An indoor quadcopter holds its height by a pressure sensor on its circuit board. A soft breathing block covers the sensor, and this piece carries that block.

Requirements, from the sensor's centre on the board's top face:

- The sensor and its solder keep within a 3.5 mm square. Its lid is 1.0 mm high and has the pressure port, which must stay free.
- The block above is 8 mm square, without adhesive of its own.
- No air may leak in sideways between board and block.
- Connector housings on both sides leave 10.7 mm clear.
- It is placed by hand, 200,000 times a year, and must hold in falls of 1 m.

One piece can be spacer, seal and fastening if it is sticky on both faces, so I use double-sided foam tape, die cut as a closed frame.

At 1.5 mm thick it holds the block 0.5 mm above the sensor's lid, and the port stays open. The window is 4 mm square, which clears the sensor and its solder by 0.25 mm a side. The outside is 10 mm square and still drops between the connectors. That leaves a band 3 mm wide all round: enough to stick to the board, to seal, and to take the 8 mm block even when it is laid up to 1 mm off centre. Corners of 0.5 mm radius suit a simple cutting die.

The part in build123d (millimetres):

```python
"""Barometer tape. A frame of double-sided foam tape round the pressure sensor, 0.5 higher than its lid."""

from build123d import *

FOAM_R = 0.5
TAPE_W, TAPE_WINDOW, TAPE_T = 10, 4, 1.5

with BuildPart() as tape:
    with BuildSketch():
        RectangleRounded(TAPE_W, TAPE_W, FOAM_R)
        RectangleRounded(TAPE_WINDOW, TAPE_WINDOW, FOAM_R, mode=Mode.SUBTRACT)
    extrude(amount=TAPE_T)

result = tape.part
```
